The emergency stop button sits in the flank of the robot's torso, a painted ABS shell 3 mm thick. People slap it with 150 N, and the shell alone would flex and crack round the hole. Reinforce it from inside.

Measured from the button's axis, the shell has a 22.3 mm hole. The cut-out of the paper door begins 51 mm above, the waist joint 56 mm below, and the shell starts to curve 55 mm ahead. The button's thread reaches 14 mm behind the shell's outer face, and its ring nut is 29 mm across and 5 mm thick. Nothing may show outside. We need 200 a year.

A second layer of the same plastic, bonded flat behind the shell, is the simplest way to stiffen it. Together they are 6 mm thick, so bending stress under the slap falls to a quarter of what 3 mm would see.

The disc is 95 mm across, nearly as large as the flat area allows: 3.5 mm remain to the door's cut-out. That moves the step in stiffness well away from the button's hole.

It is laser-cut from 3 mm ABS, which bonds to the ABS shell over its whole face and needs no screws through the paint. The hole is 23 mm, slightly larger than the shell's, so the shell alone centres the button. Shell, disc and nut take up 11 mm of the 14 mm of thread.

The model, in CadQuery:

```python
"""Stop doubler."""

import cadquery as cq

WALL = 3  # formed ABS shells
STOP_HOLE = 22
STOP_DOUBLER_D = 95

result = (
    cq.Workplane("XY")
    .circle(STOP_DOUBLER_D / 2)
    .circle((STOP_HOLE + 1) / 2)
    .extrude(-WALL)
)
```
